Four of these keep rotor vibration out of a drone's camera. Each joins two flat plates, one above the other.

Measured from the lower plate's top face:
- Lower plate 0.8 mm thick, upper plate 1.2 mm, 5.9 mm between their faces. Both have a 4.2 mm hole on the damper's axis.
- A circuit board lies 2.8 mm below the lower plate. At the two dampers farther from the load, a stop lies 1.8 mm above the upper one.
- The four carry 10 g together. The rotors shake at about 380 Hz in hover, so each damper should be no stiffer than 1.5 N/mm.
- The load overhangs: two dampers are pressed and two are pulled, by up to 13 N each in a 1 m drop.
- Fitted by hand, without adhesive.
- The same softness from -10 to 40 °C.
- 4,000,000 a year.

Silicone keeps its softness over the whole temperature range, where most rubbers stiffen in the cold. It is pressed in a two-part mould and stripped off its core.

A solid plug of this size would be too stiff, so the damper is a hollow barrel, 5.8 mm across in the middle with a 0.6 mm wall. In 30 Shore A that gives about 1.2 N/mm, still to be measured. Four of them under 10 g then resonate near 110 Hz, below a third of the rotors' rate.

Each end has a groove 4.2 mm across that fits its plate: 0.8 mm wide below, 1.2 mm above. The lips outside the plates are 5.6 mm across, so they overlap the holes by 0.7 mm all round. They will not hold 13 N: at 1.2 N/mm a damper would stretch by 11 mm, and the 6.8 mm² of silicone in its neck, at 1.9 N/mm², would draw thin and slip out of the hole. So a stop must end the lift at all four. The two dampers nearer the load are pulled when the drone lands upside down, and the designer of the drone's upper shell is asked for a stop at each: a crosswise rib, 5.6 mm long and 0.7 mm thick, its middle 4 mm outboard of the damper's axis. Its underside lies 1.8 mm above the upper plate, as at the other two, and so 1 mm above the damper's end. A damper is then pulled by about 2.2 N (1.8 mm x 1.2 N/mm); whether the lips hold that has to be tested. They are 0.8 mm high and taper toward their ends, and a 3 mm bore lets them fold, so a finger can pull them through. Both ends stay inside the room given.

The model, in build123d:

```python
"""Gimbal damper. A hollow barrel about its own middle, which lies 2.95 mm above the lower plate's top face, with a groove at each end: one for the lower plate (the bracket), one for the upper (the yoke)."""

from build123d import *

TILT_Z = 33.5
DAMPER_D, DAMPER_WALL, DAMPER_NECK, DAMPER_BORE, DAMPER_LIP, YOKE_T = 5.8, 0.6, 4.2, 3, 0.8, 1.2  # hollow barrels of 30 Shore A, about 1.2 N/mm each
BRACKET_Z = 26.2
BRACKET_T = 0.8

half, neck, bore, lip = (TILT_Z - YOKE_T / 2 - BRACKET_Z - BRACKET_T) / 2, DAMPER_NECK / 2, DAMPER_BORE / 2, DAMPER_D / 2 - 0.1
with BuildPart() as damper:
    with BuildSketch(Plane.XZ):
        with BuildLine():
            for way, plate in ((1, YOKE_T), (-1, BRACKET_T)):
                Polyline(*[(r, way * (half + z)) for r, z in ((lip - 0.2, -0.6), (lip, 0), (neck, 0), (neck, plate), (lip, plate), (lip, plate + 0.3),
                                                              (neck, plate + DAMPER_LIP), (bore, plate + DAMPER_LIP), (bore, -0.1), (lip - 0.2 - DAMPER_WALL, -0.8))])
            ThreePointArc((lip - 0.2, half - 0.6), (DAMPER_D / 2, 0), (lip - 0.2, 0.6 - half))
            ThreePointArc((lip - 0.2 - DAMPER_WALL, half - 0.8), (DAMPER_D / 2 - DAMPER_WALL, 0), (lip - 0.2 - DAMPER_WALL, 0.8 - half))
        make_face()
    revolve(axis=Axis.Z)

result = damper.part
```
